Inside a shielded patch panel, the screens of twelve cables have to be joined to the earth pads of two circuit boards and to the steel case through one common conductor. From the middle of the case's bottom front edge, the cables lie on a shelf 15 mm up that starts 56.4 mm back, under six spring clamps 10 mm wide with M3 screws at ±17.8, ±53.4 and ±89 mm, 66.5 mm back. The pads are 13.6 mm up, under M3 screws at ±17, ±51 and ±85 mm, 48 mm back. The air is dry, the case is 216 mm wide, and 20,000 panels are built a year with one conductor each.

Two rows of screws already exist, one on the shelf and one on the boards, so the strip is clamped by both and needs no fasteners of its own. A rail 204 x 10 mm lies under the clamps and gives every cable screen a flat, clean seat. Six tabs, 6 mm wide, reach forward to the board screws.

The shelf is 1.4 mm higher than the pads. Each tab therefore steps down at 45 degrees just in front of the shelf and lies flat on its pad.

I choose 0.5 mm brass, C260, nickel plated. It is cut in a progressive die and forms easily to the 1 mm inside radius of the steps. From end to end the rail has about 6.2e-8 x 0.204 / 5e-6 = 2.5 milliohm, so the joints will matter more than the metal. All twelve holes are 3.4 mm, which leaves the M3 screws some play between the two rows.

CAD program (FreeCAD, mm):

```python
"""Earth strip. A rail under the clamps, with tabs that step down onto the boards' earth pads."""

from math import radians, tan
import FreeCAD as App
import Part
from FreeCAD import Vector

STEP_Y = 56.4  # the step up to the shelf
SHELF_Z = 15
CABLE_PITCH = 17.8  # each clamp holds two cables, so the clamps are two pitches apart
M3_CLEAR = 3.4
STANDOFF_H = 12
PORTS, PITCH = 12, 17
BOARD_T = 1.6
SCREW_Y = (23, 48)
BOARD_Z = STANDOFF_H + BOARD_T
STRIP_T, STRIP_R, STRIP_L, TAB_W = 0.5, 1, 204, 6
CLAMP_Y = 66.5
CLAMP_W = 10
CLAMP_Z = SHELF_Z + STRIP_T


def row(count, pitch):
    return [(i - (count - 1) / 2) * pitch for i in range(count)]


def edges_at(shape, points):
    """The edges whose midpoints are at the given points."""
    return [
        e for e in shape.Edges
        if any(e.CenterOfMass.distanceToPoint(p) < 1e-4 for p in points)
    ]


BOARD_X = row(2, PORTS / 2 * PITCH)
CLAMP_X = row(PORTS // 2, 2 * CABLE_PITCH)
SCREW_X = row(PORTS // 4, 2 * PITCH)
STANDOFF_X = [board + x for board in BOARD_X for x in SCREW_X]

strip = Part.makeBox(
    STRIP_L, CLAMP_W, STRIP_T, Vector(-STRIP_L / 2, CLAMP_Y - CLAMP_W / 2, SHELF_Z)
)
upright = [e for e in strip.Edges if abs(e.tangentAt(e.FirstParameter).z) > 0.9]
strip = strip.makeFillet(STRIP_R, upright)

# One tab, stepping down at 45 degrees from the rail to the board
end = SCREW_Y[1] - TAB_W / 2
foot_y = STEP_Y - SHELF_Z + BOARD_Z
miter = STRIP_T / 2 * tan(radians(45 / 2))
high_top = Vector(0, STEP_Y - miter, SHELF_Z + STRIP_T)
high_under = Vector(0, STEP_Y + miter, SHELF_Z)
low_top = Vector(0, foot_y - miter, BOARD_Z + STRIP_T)
low_under = Vector(0, foot_y + miter, BOARD_Z)
profile = Part.Face(Part.makePolygon([
    Vector(0, CLAMP_Y, SHELF_Z + STRIP_T), high_top, low_top, Vector(0, end, BOARD_Z + STRIP_T),
    Vector(0, end, BOARD_Z), low_under, high_under, Vector(0, CLAMP_Y, SHELF_Z),
    Vector(0, CLAMP_Y, SHELF_Z + STRIP_T),
]))
tab = profile.translated(Vector(-TAB_W / 2, 0, 0)).extrude(Vector(TAB_W, 0, 0))
corners = [Vector(x, end, BOARD_Z + STRIP_T / 2) for x in (-TAB_W / 2, TAB_W / 2)]
for points, radius in [
    ([high_under, low_top] + corners, STRIP_R),
    ([high_top, low_under], STRIP_R + STRIP_T),
]:
    tab = tab.makeFillet(radius, edges_at(tab, points))

strip = strip.multiFuse([tab.translated(Vector(x, 0, 0)) for x in STANDOFF_X]).removeSplitter()

holes = [(x, y) for xs, y in ((CLAMP_X, CLAMP_Y), (STANDOFF_X, SCREW_Y[1])) for x in xs]
strip = strip.cut([
    Part.makeCylinder(M3_CLEAR / 2, CLAMP_Z + 1, Vector(x, y, 0)) for x, y in holes
])

result = strip
Part.show(result)
```
